To keep a welding torch from rattling, its drive wheel has a second, sprung wheel lying on it. That second wheel is your part. Datum: the face where the two touch, z up.

The main wheel has module 1, 100 teeth and a 20° pressure angle. Its ground hub, 55.8 across, rises to z 4.5, where a collar 68 across closes it. The pinion has 50 teeth and reaches past both. The housing leaves 106 across.

Three springs, 6 thick and 14 long as fitted, lie across the radius at 38, at 60, 180 and 300°, half sunk in each wheel. Seen from above, each has to push on the main wheel at its clockwise end and on yours at the other, with 46.2 N. Your wheel must turn freely by a degree or so. It runs in grease. 400 a year.

It has to mesh with the same pinion as the main wheel, so it gets the same 100 teeth of module 1, 102 over the tips. Three springs give 3 × 46.2 × 0.038 = 5.3 N m, or 5.3 / 0.05 = 106 N at the teeth. That is little, but it is always there, so the teeth need a hard surface: 16MnCr5, hobbed and case-hardened.

The width is 4.4, which leaves 0.1 under the collar, and the 56 bore has 0.2 on the hub. The wheel floats without tipping only if its faces are flat, so faces and bore are ground after hardening.

The spring pockets are milled before that, from the underside: 9 wide, 3.1 deep and 15 long. The extra millimetre is at one end only. There the spring touches just the main wheel; at the other end it touches just this one. So each spring drives the two apart. Above the pockets 1.3 mm of steel remains.

The model, in build123d:

```python
"""J6 scissor wheel."""

import math
from collections import namedtuple
from build123d import *

STOCK = 3  # on the machined faces of castings
LEAD_IN = 0.5


def polar(r, angle, centre=(0, 0)):
    return (centre[0] + r * math.cos(math.radians(angle)), centre[1] + r * math.sin(math.radians(angle)))


def rectangle(u0, u1, v0, v1, r=0):
    return [(u0, v0, r), (u1, v0, r), (u1, v1, r), (u0, v1, r)]


Gear = namedtuple("Gear", "module teeth width bore")
WHEEL_6 = Gear(1, 100, 7.5, 50)
SCISSOR_6 = WHEEL_6._replace(width=4.4, bore=56)  # sprung against the J6 wheel, so that the pair grips the pinion's teeth without play
BACKLASH = {1: 0.05, 1.5: 0.08}  # by module, on each gear. The flanks stay as hardened, so a pair has play for what the quench moves them


def way(side):
    return Vector([float(side[0] + "1") * (side[1] == axis) for axis in "XYZ"])


def sign(side):
    return 1 if side[0] == "+" else -1


def spot(side, level, point=(0, 0)):
    place = list(point[:2])
    place.insert("XYZ".index(side[-1]), level)
    return Vector(place)


def on(side, level, point=(0, 0), turn=0):
    """The place of a piece whose Z looks toward that side."""
    return Plane(spot(side, level, point), x_dir=(0, 1, 0) if side[1] == "X" else (1, 0, 0), z_dir=way(side)).location * Rot(0, 0, turn)


def wire(axis, level, corners):
    """A closed outline through corners (u, v), or (u, v, radius) where they are round."""
    points, turns = [spot(axis, level, c) for c in corners], []
    for k, corner in enumerate(corners):
        at, r = points[k], corner[2] if len(corner) > 2 else 0
        back, ahead = (points[k - 1] - at).normalized(), (points[(k + 1) % len(points)] - at).normalized()
        half = math.radians(back.get_angle(ahead)) / 2
        turns.append((at + back * (r / math.tan(half)), at + (back + ahead).normalized() * (r / math.sin(half) - r), at + ahead * (r / math.tan(half))) if r else (at, None, at))
    arcs = []
    for turn in turns:  # corners that carry on one circle make one arc
        if arcs and arcs[-1][1] is not None and turn[1] is not None and (arcs[-1][2] - turn[0]).length < 1e-6 and same_circle(arcs[-1], turn):
            arcs[-1] = (arcs[-1][0], turn[0], turn[2])
        else:
            arcs.append(turn)
    edges = []
    for (start, middle, end), following in zip(arcs, arcs[1:] + arcs[:1]):
        if middle is not None:
            edges.append(Edge.make_three_point_arc(start, middle, end))
        if (following[0] - end).length > 1e-6:
            edges.append(Edge.make_line(end, following[0]))
    return Wire(edges)


def same_circle(a, b):
    return (Edge.make_three_point_arc(*a).arc_center - Edge.make_three_point_arc(*b).arc_center).length < 1e-4


def slab(axis, start, end, corners, edge=(0, 0)):
    """An outline extruded along an axis; edge: radii round its two ends."""
    solid = Solid.extrude(Face(wire(axis, start, corners)), spot(axis, end - start))
    for level, r in zip((start, end), edge):
        if r:
            solid = solid.fillet(r, solid.edges().filter_by_position(getattr(Axis, axis), level - 0.01, level + 0.01))
    return solid


def turned(axis, centre, profile):
    """A profile of (radius, level) or (radius, level, corner) revolved about an axis through centre."""
    flat = Face(wire("Y", 0, profile))
    return Solid.revolve(flat, 360, Axis.Z).transform_shape(Matrix(on("+" + axis, 0, centre).wrapped.Transformation()))


def cut(*tools):
    add(list(tools), mode=Mode.SUBTRACT)


CUTS = []


def note(kind, name, side, **sizes):
    CUTS.append(dict(kind=kind, name=name, side=side, **sizes))


def pocket(name, side, level, corners, stock=STOCK, rim=math.inf):
    """A floor with walls about it; rim: how far in from them there is metal."""
    note("pocket", name, side, level=level, corners=corners, stock=stock, rim=rim)
    cut(slab(side[1], level, level + sign(side) * (stock + 1), corners))


def tube_of(outside, inside):
    return turned("Z", (0, 0), [(d / 2, z) for d, z in outside + inside[::-1]])


def chamfered(d, start, end, by=LEAD_IN):
    """A plain outside from start to end; a negative chamfer makes it a bore."""
    return [(d - 2 * by, start), (d, start + abs(by)), (d, end - abs(by)), (d - 2 * by, end)]


def teeth(gear, start):
    """The involute teeth of a gear, the first on X."""
    m, count, pressure = gear.module, gear.teeth, math.radians(20)
    pitch = m * count / 2
    base, root, tip = pitch * math.cos(pressure), pitch - 1.25 * m, pitch + m

    def half(r):
        rolled = math.acos(min(base / r, 1))
        return math.degrees((math.pi * m / 2 - BACKLASH[m]) / (2 * pitch) + math.tan(pressure) - pressure - math.tan(rolled) + rolled)

    foot = max(base, root + 0.25 * m)
    flank = [(r, half(r)) for r in (foot, pitch, tip)]
    toe = half(foot) + math.degrees(0.2 * m / root)
    edges = []
    for k in range(count):
        a = 360 * k / count
        rising, falling = [polar(r, a - h) for r, h in flank], [polar(r, a + h) for r, h in flank[::-1]]
        edges += [Edge.make_line(polar(root, a - toe), rising[0]), Edge.make_three_point_arc(*rising), Edge.make_three_point_arc(rising[2], polar(tip, a), falling[0]),
                  Edge.make_three_point_arc(*falling), Edge.make_line(falling[2], polar(root, a + toe)), Edge.make_line(polar(root, a + toe), polar(root, a + 360 / count - toe))]
    return Solid.extrude(Face(Wire(edges)).translate((0, 0, start)), (0, 0, gear.width))


SCISSOR_SPRING, SCISSOR_R, SCISSOR_ANGLES = (1, 6, 14, 17.4, 6), 38, (60, 180, 300)  # wire, outside, fitted and free length, active coils


def spring_pockets(side, face, toward):
    """Each is a little longer than its spring, at the end that bears on the other wheel."""
    outside, half = SCISSOR_SPRING[1], SCISSOR_SPRING[2] / 2
    window = rectangle(SCISSOR_R - outside / 2 - 1.5, SCISSOR_R + outside / 2 + 1.5, *sorted((-toward * half, toward * (half + 1))), 1.5)
    for angle in SCISSOR_ANGLES:
        corners = [(*polar(math.hypot(u, v), angle + math.degrees(math.atan2(v, u))), r) for u, v, r in window]
        pocket("spring pockets", side, face - sign(side) * (outside / 2 + 0.1), corners, outside / 2 + 0.1)


with BuildPart() as part:
    add(teeth(SCISSOR_6, 0))
    cut(tube_of(chamfered(SCISSOR_6.bore, 0, SCISSOR_6.width, -LEAD_IN), [(0, 0), (0, SCISSOR_6.width)]))
    spring_pockets("-Z", 0, -1)

result = part.part
```
